- Carries the rear of a plastic motor cover on a robot's turret. Of two other supports, one is screwed to the cover's roof at the front, and one only bears its far side from below.
- Datum: deck face and the turret's turning axis. All holes lie in one upright plane, front to back, 48 mm to the left of the axis.
- Deck: two M5 threads, 44 and 56 mm behind the axis.
- Cover's rear wall: inner face 79 mm behind the axis at 4 mm above the deck, leaning inward by 2 degrees. Its 5.5 mm holes lie 22 and 95 mm up the wall from there.
- Cover's roof: underside 235 mm above the deck, with a 5.5 mm hole 12 mm in front of the axis. The inner edge between wall and roof has a 10 mm radius.
- A motor flange stands 7 mm to one side of the plane.
- Load: 10 N of cover, shaken at up to 3 g.
- The cover must come off from outside with a hex key.
- 1,200 a year, in splashed coolant.

One strip can touch deck, wall and roof, so I bend it from a single piece of 5 mm S235 and need no welding. The foot runs forward along the deck. The long leg leans 2 degrees with the cover, so that the wall lies flat against it. A slanting piece cuts the top corner and stays clear of the cover's rounded edge, and the last leg runs forward under the roof.

The strip is 13 mm wide. Centred on the screws, that leaves 0.5 mm to the motor flange. The three cover holes are tapped M5 straight into the sheet, so nobody has to hold a nut inside.

Shaken up and down, it bends most at the lower tapped hole in the long leg: 30 N × 88 mm on 33 mm³ gives 80 MPa, well under the 235 MPa yield. Fore and aft, the front support takes most of the push, as it is screwed to the cover too and is much stiffer that way. It would not bear a person's weight, and the cover should not be stepped on. Zinc plating keeps off rust.

CAD program (OpenSCAD, mm):

```openscad
// Cover stay, drawn where it stands on the robot: z is the turret's axis, with the deck at z = 372, y points forward, and the holes' plane is x = -48.

$fn = 96;

BRACKET_T = 5;
TAP_D = 5;
CLEAR_D = 5.5;
DECK_Z = 372;
STAY_X = -48;
STAY_WIDTH = 13;
STAY_TAPS = [-56, -44];  // y
COVER_WALL = 3;
COVER_DRAFT = 2;
SHOULDER_COVER_REAR = -82;
SHOULDER_Z = [DECK_Z + 4, 610];
SHOULDER_ROOF = SHOULDER_Z[1] - COVER_WALL;
STAY_FRAME = [0, SHOULDER_COVER_REAR + COVER_WALL, SHOULDER_Z[0]];
STAY_REAR_TAPS = [22, 95];  // up along the slanted wall
STAY_TOP_TAP = 12;  // y
eps = 0.01;

function wall(z) = [STAY_FRAME.y + (z - SHOULDER_Z[0]) * tan(COVER_DRAFT), z];

function heading(a, b) = atan2(b.y - a.y, b.x - a.x);

function left(angle) = [-sin(angle), cos(angle)];

// Arc of a left bend at p, between a and b, whose centre lies at a distance reach from both legs.
function bend(a, p, b, reach, r) =
    let (
        start = heading(a, p),
        turn = (heading(p, b) - start + 360) % 360,
        centre = p + reach / cos(turn / 2) * left(start + turn / 2),
        n = ceil($fn * turn / 360)
    )
    [for (i = [0 : n]) centre - r * left(start + turn * i / n)];

// One face of the sheet, at a depth to the left of the line.
function side(line, thick, depth) =
    let (last = len(line) - 1)
    concat(
        [line[0] + depth * left(heading(line[0], line[1]))],
        [for (i = [1 : last - 1])
            for (p = bend(line[i - 1], line[i], line[i + 1], 2 * thick, 2 * thick - depth)) p],
        [line[last] + depth * left(heading(line[last - 1], line[last]))]
    );

// Sheet that follows the line, lying to its left, bent at a radius of one thickness.
module folded(start, end, line, thick) {
    near = side(line, thick, 0);
    far = side(line, thick, thick);
    translate([start, 0, 0])
        rotate([90, 0, 90])
            linear_extrude(height = end - start)
                polygon(concat(near, [for (i = [len(far) - 1 : -1 : 0]) far[i]]));
}

// Hole through the sheet, up from its lower face.
module hole(d) {
    translate([0, 0, -eps])
        cylinder(d = d, h = BRACKET_T + 2 * eps);
}

difference() {
    folded(
        STAY_X - STAY_WIDTH / 2, STAY_X + STAY_WIDTH / 2,
        [[22, SHOULDER_ROOF], [-50, SHOULDER_ROOF], wall(585), wall(DECK_Z), [-36, DECK_Z]],
        BRACKET_T
    );

    for (y = STAY_TAPS)
        translate([STAY_X, y, DECK_Z])
            hole(CLEAR_D);

    translate(STAY_FRAME)
        rotate([-COVER_DRAFT, 0, 0])
            for (z = STAY_REAR_TAPS)
                translate([STAY_X, 0, z])
                    rotate([-90, 0, 0])
                        hole(TAP_D);

    translate([STAY_X, STAY_TOP_TAP, SHOULDER_ROOF - BRACKET_T])
        hole(TAP_D);
}
```
